Needed: 1,500 shafts a year that carry a belt pulley's drive into the gear that tilts a robot's wrist, at 4,600 rpm and 0.33 N m peak. Measured outward from the arm's middle along the shaft, a small bearing (4 mm bore) lies from 17 to 21 mm in the tilting part. The gear's wave generator, 8 mm bore with a 2 mm keyway, lies from 23.5 to 29.5, and the main bearing, 8x16x5, from 30.7 to 35.7. The pulley, 8 mm bore with M3 set screws at 41, ends at 44.5, and a cover comes at 45.5. Shaft and wave generator must come out together for service. The wrist is closed and greased.

The torque is small: counted on the 6.8 mm of steel left at the key seat, it makes about 5 MPa. Fit and order along the shaft therefore decide the shape.

A 10 mm collar, 1.2 mm wide, separates wave generator and main bearing and locates both. The bearing seat is ground 0.009 mm over 8 mm, so the ring is pressed on. The generator and pulley seats are 0.04 mm under, so those parts slide on. A key turns the generator and a circlip at 23.5 holds it against the collar; it then comes out with the shaft. The key's round end reaches 0.2 mm into the circlip's groove, so the circlip goes on with its gap over the key. The key bears with 83 N on about 3 mm², or 26 MPa.

The inner end steps down to 3.99 mm and slips into the small bearing, so it can be drawn out. The main bearing already fixes the shaft lengthwise, so with a shoulder at 21, right on the small bearing's face, a small error in length would load that bearing endwise. The 3.99 mm end therefore runs on to 21.5, which leaves a gap of 0.5 mm. A flat 0.5 mm deep at 41 takes one set screw. I turn the shaft from tempered 42CrMo4 bar and mill key seat and flat in one set-up.

CAD program (CadQuery, mm):

```python
"""J5 input shaft."""

import cadquery as cq

PLAY = 0.04
GROUND = 0.009
SMALL_KEY = (2, 6, 1.2)
FLAT = 0.5  # depth of the flat under a set screw
WRIST_BELT_Y = 41
WRIST_BEARING_Z = 30.7
CIRCLIP_GROOVE = 7.6
J5_CIRCLIP_Z = 23.5
CHAMFER = 0.3
SHAFT_D = 8
KEY_Z = 26.3

slide_r = (SHAFT_D - PLAY) / 2
seat_r = (SHAFT_D + GROUND) / 2
groove_r = CIRCLIP_GROOVE / 2

# The 3.99 end runs on 0.5 past the small bearing's face at 21, so that the shoulder never loads it endwise.
outline = [
    (0, 17.3),
    (3.99 / 2 - CHAMFER, 17.3),
    (3.99 / 2, 17.3 + CHAMFER),
    (3.99 / 2, 21.5),
    (5.4 / 2, 21.5),
    (5.4 / 2, 21.7),
    (slide_r - CHAMFER, 21.7),
    (slide_r, 21.7 + CHAMFER),
    (slide_r, J5_CIRCLIP_Z - 0.9),
    (groove_r, J5_CIRCLIP_Z - 0.9),
    (groove_r, J5_CIRCLIP_Z),
    (slide_r, J5_CIRCLIP_Z),
    (slide_r, 29.5),
    (5 - CHAMFER, 29.5),
    (5, 29.5 + CHAMFER),
    (5, WRIST_BEARING_Z - CHAMFER),
    (5 - CHAMFER, WRIST_BEARING_Z),
    (seat_r, WRIST_BEARING_Z),
    (seat_r, 35.5),
    (slide_r, 35.5),
    (slide_r, 44.5 - CHAMFER),
    (slide_r - CHAMFER, 44.5),
    (0, 44.5),
]
shaft = cq.Workplane("XZ").polyline(outline).close().revolve(360, (0, 0), (0, 1))

width, length, depth = SMALL_KEY
key_seat = (
    cq.Workplane("YZ", origin=(SHAFT_D / 2 - depth, 0, KEY_Z))
    .slot2D(length, width, 90)
    .extrude(depth)
)

shaft_flat = (
    cq.Workplane("YZ", origin=(SHAFT_D / 2 - FLAT, 0, WRIST_BELT_Y))
    .rect(2 * SHAFT_D, 6)
    .extrude(FLAT)
)

result = shaft.cut(key_seat).cut(shaft_flat)
```
